Each jetting leg of a subsea trencher has a flat 5 mm steel web on both sides, between two tubes, and this part shields one web from stones. Measure from the upper of two M16 threads in the web; the other is 1,160 mm straight below. The web runs from 150 mm above the upper thread to 130 mm below the lower, and beside the line of threads there is 110 mm to one tube and 116 mm to the other. A steel sleeve, 24 mm outside and 25 mm long under its 44 mm head, stands round each bolt. It sees seawater, sun on deck and -10 to 45 °C. Eight a year.

Stones would chip paint off thin steel, so the shield should be soft, thick and easy to replace. Polypropylene doesn't rust and is lighter than water. It must be a UV-stabilised copolymer, since the plain kind turns brittle in the sun and near 0 °C. I rout it from 25 mm sheet, which is too thick for a laser to cut cleanly in this plastic.

It is 210 mm wide, which leaves 5 mm to the nearer tube, and 1,370 mm long, from 90 mm above the upper thread to 120 mm below the lower. The corners have a 25 mm radius.

Heat decides the holes. Polypropylene grows about 0.15 mm per metre and degree, so from the middle of the range to either end, 27.5 °C, the 1,160 mm between bolts changes by 4.8 mm. Holes of 30 mm round the 24 mm sleeves allow 3 mm at each bolt, 6 mm together, so within that range the pad neither buckles nor splits, provided that it can slide. The sleeves are 25 mm long under their heads, no more than the sheet's thickness, and 27.5 °C alone thickens it by 0.1 mm, so the heads would pinch a plain pad. I therefore mill a seat 56 mm across round each hole on the outer face, down to 24.5 mm from the inner face, so that a thick sheet doesn't matter. That leaves 0.5 mm under the heads, or 0.4 mm in the heat, and a head that is 3 mm off centre still lies 3 mm inside its seat. Turned about its length, the same pad fits the web on the leg's other side. Strong sun may heat it further and make it bow. The sleeves' 44 mm heads still cover the holes.

The part in build123d (millimetres):

```python
"""Guard pad. The origin is its middle, z points up, the outer face looks along -y and the upper bolt is at z = 595; PAD_Z and PAD_BOLT_Z are heights from the leg's pivot."""

from build123d import *

PAD_W, PAD_L, PAD_T, PAD_Z, PAD_BOLT_Z = 210, 1370, 25, -2025, (-1430, -2590)
PAD_HOLE_D = 30
PAD_SEAT_D, PAD_SEAT_T = 56, 24.5  # under the sleeves' heads: its width, and the thickness left, so that the pad can slide


def holes(spots, d):
    with Locations(*spots):
        Circle(d / 2, mode=Mode.SUBTRACT)


w = PAD_W
h = PAD_L
t = PAD_T
corner = 25
spots = [(0, z - PAD_Z) for z in PAD_BOLT_Z]
hole = PAD_HOLE_D

with BuildPart() as p:
    with BuildSketch(Plane.XZ):
        RectangleRounded(w, h, corner)
        if spots:
            holes(spots, hole)
    extrude(amount=t / 2, both=True)
    with BuildSketch(Plane.XZ.offset(PAD_SEAT_T - t / 2)):
        with Locations(*spots):
            Circle(PAD_SEAT_D / 2)
    extrude(amount=t - PAD_SEAT_T, mode=Mode.SUBTRACT)

result = p.part
```
